Inside a robot's gripper, a stainless M8 screw turns and your nut travels along it, swinging both finger levers. Forty are needed each year.

Axes: x along the screw, y across it toward the levers, the screw's axis as zero.
- Two hard-anodised aluminium cheeks stand 14 mm apart in z and keep the nut from turning.
- Each lever ends in a round knob, 8.9 mm across and 13.7 mm wide. As the nut moves, the knobs' centres wander between 10.5 and 12.8 mm from the axis, one on each side. They must push both ways with little slack.
- The nut travels 15.6 mm. At the inner end a lock nut leaves 15 mm from the knobs' centre line; at the outer end the thread runs out 12 mm beyond it. The levers' bosses start 19 mm from the axis.

Peak thrust is 2.3 kN, half on each knob. Grit and water get in.

A nut that slides under load on a stainless screw calls for a different metal, so it is phosphor bronze, milled as a block of 20 × 28 × 13.7 mm. The 13.7 mm leaves 0.15 mm to each cheek.

The knobs both roll and slide outward, so each sits in an open slot, 9 mm wide. That gives 0.1 mm of slack along the screw. The slot's round floor leaves the knob 0.5 mm at its innermost point.

The thread runs the full 20 mm. Its 16 turns offer about 245 mm², so the peak pressure is 2,300 / 245 = 9.4 MPa. The jaws beside each slot are 5.5 mm thick. They thicken along its round floor, yet bend hardest there, 7.6 mm from the axis: 1,150 N acting 5.2 mm out on 6.2 mm of bronze gives about 68 MPa, still well below its yield. Between slot and thread 1.5 mm is left at the thinnest spot, which carries little. The length also fits the travel, with 5 mm to the lock nut.

CAD program (build123d, mm):

```python
"""Grip nut."""

from math import atan2, degrees, dist
from types import SimpleNamespace as Sizes
from build123d import *

def both(*points):
    """Each point and its mirror image about the first axis."""
    return [(u, side * v) for u, v in points for side in SIDES]


SIDES = (-1, 1)  # left, right
GRIP = Sizes(rear=216, collar=237, grooves=(218, 231), d=44, bore=16, slot=264, front=313, gap=14, cheek=4, pivot=(288, 25), spread=16, link=54, link_w=10.5, angle=8,
             tail=14.5, tail_angle=-103, knob=9, pin=5, finger=61, pad=2, face=7, opening=113, screws=both((275, 8)), thrust=245, screw_end=308, thread_end=255)
ADD = Mode.ADD
CUT = Mode.SUBTRACT
DOWN = (Align.CENTER, Align.CENTER, Align.MAX)
WAYS = {"+X": (1, 0, 0), "-X": (-1, 0, 0), "+Y": (0, 1, 0), "-Y": (0, -1, 0), "+Z": (0, 0, 1), "-Z": (0, 0, -1)}
CENTRE = [(0, 0)]


def outline(*corners):
    """A polygon; a third number rounds that corner."""
    with BuildSketch() as s:
        Polygon(*[c[:2] for c in corners], align=None)
        for x, y, r in (c for c in corners if len(c) == 3):
            fillet(s.vertices().sort_by_distance((x, y, 0))[0], r)
    return s.sketch


def oblong(x0, x1, y0, y1, r=0):
    return outline(*[(x, y, r) if r else (x, y) for x, y in ((x0, y0), (x1, y0), (x1, y1), (x0, y1))])


def slot(a, b, width):
    with BuildSketch() as s:
        with Locations(((a[0] + b[0]) / 2, (a[1] + b[1]) / 2)):
            SlotCenterToCenter(dist(a, b), width, rotation=degrees(atan2(b[1] - a[1], b[0] - a[0])))
    return s.sketch


def pad(sketch, a, b, plane=Plane.XY, mode=ADD):
    """Extrudes a sketch between two levels above a plane."""
    extrude(plane.offset(min(a, b)) * sketch, abs(b - a), dir=plane.z_dir, mode=mode)


def pocket(sketch, a, b, plane=Plane.XY):
    pad(sketch, a, b, plane, CUT)


def spots(points, level, way="+Z"):
    """Places on a face that looks that way; points are the other two coordinates, in the order x, y, z."""
    axis = "XYZ".index(way[1])
    return [Location(Plane((*p[:axis], level, *p[axis:]), x_dir=WAYS["+X" if axis else "+Y"], z_dir=WAYS[way])) for p in points]


def drilled(places, d, depth):
    with Locations(*places):
        Cylinder(d / 2, depth, align=DOWN, mode=CUT)


LINK_HALF = GRIP.gap / 2 - 0.15
NUT_HALF = 10

with BuildPart() as p:
    pad(oblong(-NUT_HALF, NUT_HALF, -14, 14, 1), -LINK_HALF, LINK_HALF)
    for side in SIDES:
        pocket(slot((0, side * 10), (0, side * 20), GRIP.knob), -LINK_HALF, LINK_HALF)
    drilled(spots(CENTRE, NUT_HALF, "+X"), 8, 2 * NUT_HALF)

result = p.part
```
